- This screw moves one jaw of a lathe chuck along its slot and holds it there by friction. Positions count from the screw's inner end.
- Bore: 19 H7, plain, running from −1 mm to the chuck's rim at 46 mm. The outer end may not stand out of the rim.
- Retainer: a fork 7.9 mm thick, centred at 20 mm, with an 11 mm slot. It takes thrust both ways.
- Jaw: half nut over the screw, left-hand square thread, 3 mm pitch, grooves 1.6 mm wide, 16 mm minor and 19.4 mm major diameter. It passes over the retainer and must mesh on both sides of it.
- Key: 7.85 mm square with corners on a 10 mm circle, 13 mm long, entering from the outer end.
- Load: 11 kN thrust, 35 N m at most from the key.
- Coolant, swarf, weekly grease.
- 20,000 a year.

The crests must resist wear while the wall round the key stays tough. I turn the screw from 16MnCr5, case-harden it thinly, grind the crests and blacken it.

It runs on its 18.92 mm crests, 0.08 mm under the bore. Two threaded lengths lie on one helix, so the half nut passes from one to the other. Between them is a neck 8 mm long, which gives the fork 0.1 mm of play. At 10 mm diameter it would see 178 MPa in shear under the full 35 N m, and 140 MPa in tension from the thrust. It has 0.5 mm radii at its shoulders, and the thin thread ends beside it are milled away.

The socket is 8 mm square and 11 mm deep, so 2 mm of the key's square stays outside. Its corners leave about 2 mm of wall under the thread root. The drilled hole goes 2 mm deeper, as chip room for the broach. Both ends step down to 15 mm, below the thread root, and the inner end has a centre hole for the tailstock.

The outer end is flat and the rim is round, 124 mm across. With its middle level with the rim, the end's edge would be 0.4 mm proud at 7 mm to either side. So this end is set back 0.5 mm, to 45.5 mm, and the socket and drilled hole with it. That leaves the edge 0.1 mm inside the rim. The play in the fork can use up half of this, so the end's distance from the neck gets a minus tolerance only.

The model, in CadQuery:

```python
"""Operating screw."""

from math import cos, radians, sin, tan
import cadquery as cq

BODY_D = 124
EDGE = 0.5  # broken edges
CORNER_R = 0.5  # loaded inside corners of the neck
DRILL_POINT = 140
SCREW_BORE = 19
PITCH, THREAD_GAP, ROOT_D = 3, 1.6, 15.5
SCREW_D = SCREW_BORE - 0.08  # it runs on its crests
SCREW_L, SETBACK = 45.5, 0.5  # the flat outer end is set back, so that its edge stays inside the round rim
SCREW_AT = BODY_D / 2 - SETBACK - SCREW_L  # its inner end, from the chuck's axis
BOSS_D, BOSS_L = 15, 1.5
NECK_D, NECK_L, NECK_AT = 10, 8, 36
NECK_Z = NECK_AT - SCREW_AT
TRIM_D, TRIM_R, TRIM_W, TRIM_ANGLE = ROOT_D - 0.1, 8, 1, 70  # the thread's thin ends at the neck are milled off
SOCKET, MOUTH_D, MOUTH_ANGLE = 8, 12, 120
SOCKET_DEPTH, PILOT_D, PILOT_DEPTH = 11, 8.2, 13
CENTRE_D, CENTRE_MOUTH, CENTRE_DEPTH = 2, 4.25, 4  # centre hole DIN 332 A2


def cone_h(d, angle=DRILL_POINT):
    return d / 2 / tan(radians(angle / 2))


def turned(profile):
    """A solid of revolution about z, from (radius, z) points."""
    return cq.Workplane("XZ").polyline(profile).close().revolve(360, (0, 0), (0, 1))


def drilled(d, depth, mouth, angle):
    """A countersunk blind hole down from z = 0."""
    return turned([(0, 0), (0, -depth - cone_h(d)), (d / 2, -depth), (d / 2, -cone_h(mouth - d, angle)), (mouth / 2, 0)])


def thread_groove(inner_d, outer_d):
    """One turn of a left-hand square groove about z, starting on +x."""
    helix = cq.Workplane(obj=cq.Wire.makeHelix(PITCH, PITCH, inner_d / 2, lefthand=True))
    depth = (outer_d - inner_d) / 2
    return (
        cq.Workplane("XZ")
        .moveTo((inner_d + depth) / 2, 0)
        .rect(depth, THREAD_GAP)
        .sweep(helix, isFrenet=True)
    )


def thread_end(side):
    """The angle at which the thread runs out in the neck's inner (-1) or outer (1) shoulder."""
    return -(NECK_Z + side * (NECK_L + THREAD_GAP) / 2) / PITCH * 360 % 360


def polar(r, angle):
    return r * cos(radians(angle)), r * sin(radians(angle))


def thread_trim(side):
    """The arc-shaped slot that mills off the thread's end on one side of the neck."""
    start = thread_end(side)
    middle, end = start - side * TRIM_ANGLE / 2, start - side * TRIM_ANGLE
    inner, outer = TRIM_D / 2, TRIM_D / 2 + 2 * TRIM_R
    return (
        cq.Workplane("XY", origin=(0, 0, NECK_Z))
        .moveTo(*polar(inner, start))
        .threePointArc(polar(inner, middle), polar(inner, end))
        .tangentArcPoint(polar(outer, end), relative=False)
        .threePointArc(polar(outer, middle), polar(outer, start))
        .tangentArcPoint(polar(inner, start), relative=False)
        .close()
        .extrude(side * (NECK_L / 2 + TRIM_W))
    )


crest, boss, neck = SCREW_D / 2, BOSS_D / 2, NECK_D / 2
run = crest - boss  # the thread starts with a chamfer to below its root, and ends square at the neck
low, high = NECK_Z - NECK_L / 2, NECK_Z + NECK_L / 2
blank = turned([(0, 0), (boss - EDGE, 0), (boss, EDGE), (boss, BOSS_L), (crest, BOSS_L + run), (crest, low - EDGE), (crest - EDGE, low),
                (neck, low), (neck, high), (crest - EDGE, high), (crest, high + EDGE), (crest, SCREW_L - BOSS_L - run),
                (boss, SCREW_L - BOSS_L), (boss, SCREW_L - EDGE), (boss - EDGE, SCREW_L), (0, SCREW_L)])
pilot = drilled(PILOT_D, PILOT_DEPTH, MOUTH_D, MOUTH_ANGLE)
centre_hole = drilled(CENTRE_D, CENTRE_DEPTH, CENTRE_MOUTH, 60)
groove = thread_groove(ROOT_D, ROOT_D + 1.5 * PITCH)
socket = cq.Workplane("XY", origin=(0, 0, SCREW_L)).rect(SOCKET, SOCKET).extrude(-SOCKET_DEPTH)

screw = (
    blank.rotate((0, 0, 0), (0, 0, 1), 90)
    .edges(cq.selectors.RadiusNthSelector(0))
    .fillet(CORNER_R)
)
for z in range(0, int(SCREW_L), PITCH):
    screw = screw.cut(groove.translate((0, 0, z)))
for side in (-1, 1):
    screw = screw.cut(thread_trim(side))
screw = (
    screw.cut(centre_hole.rotate((0, 0, 0), (1, 0, 0), 180))
    .cut(pilot.translate((0, 0, SCREW_L)))
    .cut(socket)
)

result = screw
```
